- Covers the crank on the side of a toy gearbox and guides the flat bar that the crank lifts. A child pushes it on without tools.
- Datum: front axle's axis on the gearbox's outer face; x back, y up, depth outward, in mm.
- Crank: centre (11, 12.7), pin 3 across on a 5 radius, 3.6 deep, 250 rpm.
- Bar foot: 20 wide, 2 thick, at depth 0.2 to 2.2, from 4.2 below the pin to 14 above. Its blade, 14 wide, leaves upward at x 11.
- Axle: 5.8 across, turning, passes outward.
- Gearbox wall, 1.5 thick, from about x −18 to 24 and y −6 to 40: round holes 2.25 at (−9, 11) and (−4, 22). Rectangular holes 7.3 × 2.1 at (−3.5, 36.3) and (10, −3.2).
- A card wall stands 22.5 out.
- Side load from the lifted arms: under 1 N, or about 20 N if one arm is held at stall.
- 50,000 a year, no mould slides.

The bar must slide straight, yet only its foot and the start of its blade are within reach. I make the cover a shallow ABS tray, 6.5 mm deep, and let its inside do the guiding.

A rib in front of the foot and the tray's rear wall leave about 0.2 mm on each side. Two rails keep the foot against the gearbox, also with 0.2 mm. Their inner faces stand 7 mm either side of the crank's centre, and the pin sweeps 6.5 mm. The blade leaves through a 14.4 mm opening in the top wall, which acts as a second guide higher up and limits the lean.

Two pegs locate the cover. Two tabs, freed by slits in the wall, spring their 0.5 mm barbs behind the gearbox wall. Whether they stay shut when an arm is held is to be tested. The tray is moulded with its rim at the parting, and lands of the cavity form the backs of the barbs.

The part in build123d (millimetres):

```python
"""Crank cover, in the brief's x and y. Its rim is at z = 0, and the brief's depth runs toward -z."""

from math import radians, tan
from build123d import *

AXLE_D = 5.8
END_PLAY = 0.2
WALL, RIB = 1.5, 1.2
CORNER, BLEND = 0.5, 0.7  # inside corners, and outside edges
LATCH_PLAY = 0.15  # behind each barb, so that it always springs home
DRAFT, BORE_DRAFT, SHUT_DRAFT = 1, 0.5, 3  # walls, bores and ribs, steel that shuts on steel
CRANK_R = 5
PIN_D = 3
CRANK_X = 11
BOX_FRONT = -18
POST_D = 4.6
PEG_D = 2.2
BARB = 0.5
COVER_DEPTH, COVER_TOP, COVER_BOTTOM = 6.5, 37.3, -4.2
COVER_PEGS, TAB_W = [(-9, 11), (-4, 22)], 7
TOP_TAB_X, BOTTOM_TAB_X = -3.5, 10
BLADE_W = 14
BLADE_T = 2
FOOT_W = 20


def drafted(outline, z0, z1, draft=DRAFT):
    """An outline of the XY plane, true at z0 and narrowing by the draft on its way up or down to z1."""
    with BuildPart() as pad:
        extrude(outline, abs(z1 - z0), dir=(0, 0, 1), taper=draft)
        if z1 < z0:
            mirror(about=Plane.XY, mode=Mode.REPLACE)
    return pad.part.moved(Location((0, 0, z0)))


def outline(*corners):
    """A polygon whose face looks up."""
    with BuildSketch() as plan:
        Polygon(*(corners if area(corners) > 0 else corners[::-1]), align=None)
    return plan.sketch


def area(corners):
    return sum(a[0] * b[1] - b[0] * a[1] for a, b in zip(corners, [*corners[1:], corners[0]])) / 2


def block(x0, x1, y0, y1, z0, z1, draft=DRAFT):
    """A rib, pad or pocket with draft."""
    return drafted(outline((x0, y0), (x1, y0), (x1, y1), (x0, y1)), z0, z1, draft)


def post(at, d, z0, z1, draft=BORE_DRAFT):
    """A boss, pin or bore, d across at z0, with draft toward z1."""
    with BuildPart() as pin:
        with BuildSketch(Plane.XZ):
            Polygon((0, z0), (d / 2, z0), (d / 2 - abs(z1 - z0) * tan(radians(draft)), z1), (0, z1), align=None)
        revolve(axis=Axis.Z)
    return pin.part.moved(Location((*at, 0)))


def eased(pocket, floor):
    """A pocket with the corners round its floor, and between its walls, rounded."""
    with BuildPart() as rounded:
        add(pocket)
        corners = [e for e in rounded.edges() if any(abs(v.Z - floor) < 0.01 for v in e.vertices())]
        fillet([e for e in corners if len(rounded.faces()) > 3 or e.geom_type == GeomType.CIRCLE], CORNER)
    return rounded.part


COVER_REAR = CRANK_X + FOOT_W / 2 + END_PLAY + WALL
COVER_TABS = (TOP_TAB_X, COVER_TOP, 1), (BOTTOM_TAB_X, COVER_BOTTOM, -1)  # middle, outer face, and the way outward


def cover_body(wall):
    return block(BOX_FRONT + 0.25 + wall, COVER_REAR - wall, COVER_BOTTOM + wall, COVER_TOP - wall, 0, wall - COVER_DEPTH)


def cover_openings():
    """The slits that free the two tabs, the blade's way out, and the axle's hole."""
    slits = [block(x + side * TAB_W / 2, x + side * (TAB_W / 2 + 1.5), y + way, y - way * (WALL + 1), 0, WALL - COVER_DEPTH, SHUT_DRAFT) for x, y, way in COVER_TABS for side in (1, -1)]
    half = BLADE_W / 2 + END_PLAY
    return [*slits, block(CRANK_X - half, CRANK_X + half, COVER_TOP - WALL - 1, COVER_TOP + 1, 0, -BLADE_T - 2 * END_PLAY), post((0, 0), AXLE_D + 0.6, 0, -COVER_DEPTH)]


floor, guide = WALL - COVER_DEPTH, FOOT_W / 2 + END_PLAY
with BuildPart() as cover:
    add(cover_body(0))
    fillet([edge for edge in cover.edges() if edge.center().Z < -0.1], BLEND)
    add(eased(cover_body(WALL), floor), mode=Mode.SUBTRACT)
    for x, y, way in COVER_TABS:  # each tab catches inside the gearbox
        with BuildSketch(Plane.YZ.offset(x)):
            barb = [(0, 0), (0, WALL + LATCH_PLAY), (BARB, WALL + LATCH_PLAY), (BARB - 0.05, WALL + 0.6), (-0.5, WALL + 2.2), (0.1 - WALL, WALL + 2.2), (-WALL, 0)]
            Polygon(*[(y + way * out, z) for out, z in barb], align=None)
        extrude(amount=TAB_W / 2 - 0.1, both=True)
    add(block(CRANK_X - guide - RIB, CRANK_X - guide + 0.05, 5, COVER_TOP - 4, floor, 0, BORE_DRAFT))  # guides the bar's foot
    for side in (1, -1):  # rails that keep the foot against the gearbox, clear of the crank pin
        x = CRANK_X + side * (CRANK_R + PIN_D / 2 + 0.5 + RIB / 2)
        add(block(x - RIB / 2, x + RIB / 2, COVER_BOTTOM + WALL / 2, COVER_TOP - WALL / 2, floor, -BLADE_T - 2 * END_PLAY))
    add(cover_openings(), mode=Mode.SUBTRACT)
    for at in COVER_PEGS:
        add(post(at, POST_D - 1, floor, 0))
        add(post(at, PEG_D - 0.1, 0, WALL + 0.5, 0))
        chamfer(cover.edges().filter_by(GeomType.CIRCLE).sort_by_distance((*at, WALL + 0.5))[0], 0.3)

result = cover.part
```
